A walking robot's 2.7 kg battery slides into its trunk from behind, and this part keeps it there. Heights count from the lower frame screw, depths from the rear face of the frame.

- The frame has one M4 thread at height 0 and one at 196, both on the centre line.
- The pack's back lies 1 mm inside the frame's rear face, from height 4 to 191. A grip recess 44 mm wide spans heights 153 to 169.
- Press the pack forward through two rubber buffers, 16 mm across and 4 mm thick, so that a 10 g jolt doesn't shift it. Each should be squeezed to about 3.3 mm, where it pushes with an estimated 175 N.
- A plastic door skin is carried behind, on M3 screws at heights 43 and 153. It must come off together with this part, and has a 7.4 mm hole over each frame screw.
- One person removes it with one key.
- 300 a year.

Two screws and two buffers in one line call for a straight bar. It is milled from 6061-T6, 24 × 8 mm and 208 mm long, and anodised.

The buffers sit at heights 20 and 180. The upper one just fits between the pack's grip recess and its top edge. Both lie close to a frame screw, so the bar hardly bends: 175 N at 20 mm is 3.5 N m, or under 30 MPa where the bar is thinnest.

Each buffer is glued into a recess 18 mm wide and 2.3 mm deep. With the 1 mm gap to the pack this leaves the wanted 3.3 mm, and the rubber has room to bulge. The bar seats metal to metal on the frame, so the squeeze doesn't depend on how hard the screws are turned.

The M4 heads are sunk 4 mm. The door's M3 screws thread into the bar, so undoing the two M4 screws frees both.

The part in FreeCAD (millimetres):

```python
"""Battery bar. Screwed to the frame's floor and deck plates; its two buffers press the pack forward with about 350 N.
The robot's back is +y: the frame's rear face is y = 72, and the lower frame screw is at z = 122."""

import FreeCAD as App
import Part
from FreeCAD import Vector

WAIST_Z = 60
NECK_Z = 372
CLEAR = {2: 2.4, 2.5: 2.9, 3: 3.4, 4: 4.5, 5: 5.5, 6: 6.6}  # ISO 273
SINK = {2: 4.3, 2.5: 5.1, 3: 5.9, 4: 7.4, 5: 9.2, 6: 11}  # counterbores
MEDIUM_LENGTH = 58
NECK_LENGTH = 50
FRAME_BACK = 72
FLOOR_Z = WAIST_Z + MEDIUM_LENGTH
DECK_Z = NECK_Z - NECK_LENGTH - 8
PLATE_T = 8
BAR_W, BAR_T, BAR_GRIP, BUFFER, BUFFER_SINK, BUFFER_Z = 24, 8, 4, (16, 4), 2.3, (142, 302)  # the bar behind the pack, and its two rubber buffers
BAR_SCREWS = [(0, FLOOR_Z + PLATE_T / 2), (0, DECK_Z + PLATE_T / 2)]
DOOR_SCREWS = [(0, 165), (0, 275)]
Y = Vector(0, 1, 0)


def holes(places, d, a, b):
    return [Part.makeCylinder(d / 2, b - a, Vector(x, a, z), Y) for x, z in places]


def sunk(places, m, under, head, top):
    """Clearance holes from the face that is clamped to the screw's head, and counterbores on to the top."""
    return holes(places, CLEAR[m], under, top) + holes(places, SINK[m], head, top)


back = FRAME_BACK + BAR_T
bottom = FLOOR_Z - 2
height = DECK_Z + PLATE_T + 2 - bottom
bar = Part.makeBox(BAR_W, BAR_T, height, Vector(-BAR_W / 2, FRAME_BACK, bottom))
bar = bar.makeFillet(4, [e for e in bar.Edges if abs(e.Length - BAR_T) < 1e-6])

cuts = holes([(0, z) for z in BUFFER_Z], BUFFER[0] + 2, FRAME_BACK, FRAME_BACK + BUFFER_SINK)
cuts += sunk(BAR_SCREWS, 4, FRAME_BACK, FRAME_BACK + BAR_GRIP, back)
cuts += holes(DOOR_SCREWS, 3, FRAME_BACK, back)
for tool in cuts:
    bar = bar.cut(tool)

result = bar.removeSplitter()
Part.show(result)
```
